Three cross strips carry 10 kV leads over the top yoke of a transformer's core, and this part is their seat on the beech clamp behind the yoke; the clamp's top is 850 mm long and 45 mm wide and lies 15 mm below the yoke's top, with which the strips' undersides must be level. From the middle of the clamp's inner edge, with x along it to the right as seen from the core and y away from the core, the strips' M8 bolts stand at x = −220, −100 and 220 mm, y = 56 mm; M16 tie rods at x = ±141 mm and M12 studs at x = ±400 mm pass through at y = 22.5 mm, and each tie rod presses down with 4.5 kN through a 40 mm washer. Live leads rise just beyond y = 75 mm, all lies in oil of up to 100 °C, and the yearly need is 1,500.

With 10 kV leads rising a few millimetres behind it, the seat has to be an insulator, and it also has to bear the tie rods' washers. A plain strip of laminated pressboard does both, and needs only sawing and drilling.

Its thickness of 15 mm makes up the step between clamp and yoke, so the cross strips lie level with the yoke's top. At 70 mm wide it overhangs the clamp by 25 mm. That puts the strips' bolts 11 mm beyond the clamp's face, where their nuts can be reached from below, with 14 mm left to the rail's edge and some 5 mm from there to the leads.

Under each tie rod the washer presses with 4,500 / 1,030 mm² = 4.4 MPa. The strip runs the clamp's full 850 mm, which leaves 25 mm beyond the centres of the end studs. Its holes are 17, 13.5 and 9 mm.

The model, in FreeCAD:

```python
"""HV lead rail. Carries the cross strips (yoke ties). The leads rise clear behind its edge.
y is measured from the core's middle, so that the clamp's inner edge is at y = 86; z = 0 is the clamp's top."""

import FreeCAD as App
import Part
from FreeCAD import Vector

CLEAR = {6: 6.6, 8: 9, 10: 11, 12: 13.5, 16: 18, 20: 21}
EPOXY_HOLE_D = 17
BEAM_X = 400
PACKETS = [(120, 102), (110, 126), (90, 148), (70, 160), (50, 166)]  # sheet width, and the stack out to that packet
LIMB_PITCH = 282
CORE_STACK = PACKETS[-1][1]
PAD_T = 3
CLAMP_Y, CLAMP_W = CORE_STACK / 2 + PAD_T, 45  # the clamp's inner edge, from the core's middle, and the clamp's width
UPPER_CLAMP_L = 850
TIE_Y = CLAMP_Y + CLAMP_W / 2
TIE_X = LIMB_PITCH / 2
RAIL_L = UPPER_CLAMP_L
RAIL_Y = CLAMP_Y
RAIL_T = 15
RAIL_BOLT_Y = 142
HV_RAIL_W = 70
YOKE_TIES_X = (-220, -100, 220)
SIDES = (-1, 1)
HV_RAIL = (HV_RAIL_W, [*[(s * x, TIE_Y, d) for x, d in ((TIE_X, EPOXY_HOLE_D), (BEAM_X, CLEAR[12])) for s in SIDES],
                       *[(x, RAIL_BOLT_Y, CLEAR[8]) for x in YOKE_TIES_X]])


def rail(width, holes):
    piece = Part.makeBox(RAIL_L, width, RAIL_T, Vector(-RAIL_L / 2, RAIL_Y, 0))
    for x, y, d in holes:
        piece = piece.cut(Part.makeCylinder(d / 2, RAIL_T + 2, Vector(x, y, -1)))
    return piece


result = rail(*HV_RAIL)
Part.show(result)
```
